Each of the robot's two mast columns is bolted to a steel frame plate by six M12 screws, in two upright rows of three, 62 apart. The column is soft extruded aluminium (6063), and its wall under the screw heads is only 5 thick. Each screw clamps with about 40 kN, which would crush it. We need something inside the column to prevent that, one piece per row, so four a robot and 2,000 a year.

Take the middle screw as datum. Each row lies in its own cell, 22.5 wide and 30 deep with corners of radius 2, open at the column's lower end, 82 below the middle screw. Holes of 19 in the cell's far wall let the heads through. A 10 mm dowel also sets the column's position on the frame: in one row 31 above the middle screw, in the other 31 below. It must be held firmly on the column's side, since it slides into the frame plate.

An M12 head bears on about 110 mm² of aluminium, so 40 kN would press with 360 MPa, more than 6063 stands. A steel bar under the heads spreads this: even an outer screw then has about 16 x 49 mm of flat less the holes, 600 mm², and the pressure falls to 66 MPa.

The bar is sawn from 20 mm square C45, its long edges are rounded to 2 so that it lies flat between the cell's rounded corners, and it is drilled, reamed and blackened. Its 20 width slides into the 22.5 cell from below. It is 160 long, 18 beyond the outer screws. Three 13 mm holes, 62 apart, pass the screws.

The dowel's hole is reamed to 9.97, so the dowel is pressed in and has 20 of steel round it, where the aluminium wall alone would give 5. It lies 31 from the middle hole. As the screw holes are symmetrical, the same bar turned end for end puts the dowel below instead of above, and one part serves both rows.

The part in CadQuery (millimetres):

```python
"""Foot bar."""

import cadquery as cq

PIN_PRESS = 0.03
FOOT_BAR = 20
FOOT_PITCH = 62

result = (
    cq.Workplane("XY")
    .box(FOOT_BAR, FOOT_BAR, 2 * (FOOT_PITCH + 18))
    .edges("|Z")
    .fillet(2)
    .faces("<Y")
    .workplane(origin=(0, 0, 0))
    .pushPoints([(0, 0), (0, -FOOT_PITCH), (0, FOOT_PITCH)])
    .hole(13)
    .pushPoints([(0, FOOT_PITCH / 2)])
    .hole(10 - PIN_PRESS)
)
```
